Two heaters, two sight glasses, a level switch and a thermometer screw into the wall of the oil separator. Each needs a port; one design should serve all six.

The shell is of weldable steel, 762 mm outside with a 10 mm wall. Its holes will be bored to suit your part, square to the surface. The closest two ports have their axes 106 mm apart at the shell's outside.

Every unit has a G1 male thread, 18 mm long, and seals on a flat face under its hexagon. The thickest thing to pass through is a heater rod of 24 mm. Inside are ammonia and hot oil at 20.7 bar, which push a unit outward with 1.8 kN (868 mm² × 2.07 MPa).

Yearly need: 360.

A 10 mm wall is too thin for an 18 mm thread, so the port is a thick ring that stands out from the shell. It is turned, drilled, tapped and parted from S355 bar, a steel that welds well; at 360 a year this needs no special tooling.

The ring is 50 mm across. That leaves 8.4 mm of steel round the G1 thread and 56 mm between the closest two.

It stands 22 mm outside the shell. The thread is 21 mm deep, 3 mm more than the units need, and so ends just above the shell's surface. The flat outer face is what the units seal on.

Inward it reaches 14 mm, which is 4 mm past the wall, so there is an edge to weld to inside as well.

Behind the thread the hole stays 30.9 mm wide, and the 24 mm heater rod passes with over 3 mm to spare all round.

The part in build123d (millimetres):

```python
"""Sump boss."""

import math
from collections import namedtuple
from build123d import *

Z = Vector(0, 0, 1)
ORIGIN = Vector(0, 0, 0)
CUT = Mode.SUBTRACT
Size = namedtuple("Size", "d wall reach band grip pitch", defaults=(0, 0, 0, 0))
DN8, DN15, DN20 = Size(13.7, 3, 21, 21, 10, 1.411), Size(21.3, 3.7, 28, 30, 13, 1.814), Size(26.9, 4, 33, 37, 14, 1.814)
G1 = Size(33.25, 0, grip=18, pitch=2.309)
NPT_CORES = {DN8.d: 11.9, DN15.d: 18.9, DN20.d: 24.5}  # the least that the taps enter; ports are tapped parallel and take sealant
BOSS_D, BOSS_OUT, BOSS_IN = 50, 22, 14


def holes(d, points, way, depth, mode=CUT):
    add([Solid.make_cylinder(d / 2, depth, Plane(p, z_dir=way)) for p in points], mode=mode)


class Drilling(namedtuple("Drilling", "d places way depth pitch reamed", defaults=(0, False))):
    """Like holes; with a pitch they are tapped to their depth, and drilled deeper at the core size."""

    @property
    def core(self):
        return NPT_CORES.get(self.d) or round(self.d - self.pitch, 1)

    @property
    def core_depth(self):
        return self.depth + math.ceil(2 * self.pitch)


def drill(*table):
    for row in table:
        holes(row.d, row.places, row.way, row.depth)
        if row.pitch:
            holes(row.core, row.places, row.way, row.core_depth)


def outline(points):
    """A polygon; a corner with a third number is rounded to that radius."""
    turn = sum(a[0] * b[1] - b[0] * a[1] for a, b in zip(points, [*points[1:], points[0]]))
    with BuildSketch() as shape:
        Polygon(*[p[:2] for p in points][:: 1 if turn > 0 else -1], align=None)
        for u, v, r in (p for p in points if len(p) == 3):
            fillet(shape.vertices().sort_by_distance((u, v, 0))[0], r)
    return shape.sketch


def turned(profile, way=Z, centre=ORIGIN, mode=Mode.ADD):
    """Revolves a profile of radius and height about way."""
    frame = Plane(centre, z_dir=way)
    section = Plane(centre, x_dir=frame.x_dir, z_dir=-frame.y_dir) * (outline(profile) if isinstance(profile, list) else profile)
    revolve(section.faces(), Axis(centre, way), mode=mode)


def boss_port(thread):
    return Drilling(thread.d, [Z * BOSS_OUT], -Z, thread.grip + 3, thread.pitch)


outer = BOSS_D
thread = G1
inside = BOSS_IN

with BuildPart() as boss:
    bore = boss_port(thread).core / 2
    turned([(bore, -inside), (outer / 2, -inside), (outer / 2, BOSS_OUT - 1), (outer / 2 - 1, BOSS_OUT), (bore, BOSS_OUT)])
    drill(boss_port(thread))

result = boss.part
```
